A lift hangs inside a welded steel frame, and its foot must not sway. On each side a bracket reaches from the foot to the frame; this part gives that bracket something to stand on.

Requirements, measured from the inner face of the frame's lower rail:
- The rail is a 75 mm square steel tube with 9 mm corners, its underside 85 mm above the floor.
- The bracket's arm lies 106 mm above the floor. It is 50 mm wide and covers 105 to 180 mm from the rail.
- Two M6 screws come down through the arm at 122 mm, 28 mm apart across it.
- The lift's foot begins at 180 mm and must stay free.
- Load: 300 N in any horizontal direction at the screws.
- Four a year.

A short cantilever with a flat top is all this needs, so I saw it from 50 x 12 mm steel flat and weld one end to the rail. It is as wide as the bracket's arm.

At 150 mm long it carries the arm from 105 mm outward, puts 28 mm of metal beyond the screws, and stops 30 mm short of the lift's foot. The 12 mm thickness gives each M6 thread two diameters of depth. It also puts the underside 94 mm above the floor, just where the tube's 9 mm corner ends, so the whole end meets flat metal for the weld.

The worst push is along the rail: 300 N at 122 mm makes 37 N m, and the 50 mm width holds that to about 7 MPa. The two holes are drilled and tapped after welding, and the ledge is painted with the frame.

CAD program (build123d, mm):

```python
"""Ledge. Its welded end lies on x = 0, and its top on z = 0."""

from build123d import *

TUBE = 75
CROSS_X = 257.5  # the cross rails beside the lift
LEDGE_L = 150
LEDGE_W = 50
LEDGE_T = 12
STEADY_X = 98
STEADY_PITCH = 28
UP = (0, 0, 1)
RIGHT = (1, 0, 0)
BACK = (0, 1, 0)
HIGH = (Align.CENTER, Align.CENTER, Align.MAX)
BOTH = (-1, 1)


def at(point, z=UP, x=None):
    """The place at point whose z axis (and x axis, if given) point that way."""
    return Location(Plane(point, x or (BACK if abs(tuple(z)[0]) > 0.99 else RIGHT), z))


def holes(points, way, d, depth):
    """Holes that enter at points, on a face that looks along way."""
    with Locations(*[at(p, way) for p in points]):
        Cylinder(d / 2, depth, align=HIGH, mode=Mode.SUBTRACT)


with BuildPart() as part:
    Box(LEDGE_L, LEDGE_W, LEDGE_T, align=(Align.MAX, Align.CENTER, Align.MAX))
    holes([(STEADY_X - CROSS_X + TUBE / 2, s * STEADY_PITCH / 2, 0) for s in BOTH], UP, 6, LEDGE_T)

result = part.part
```
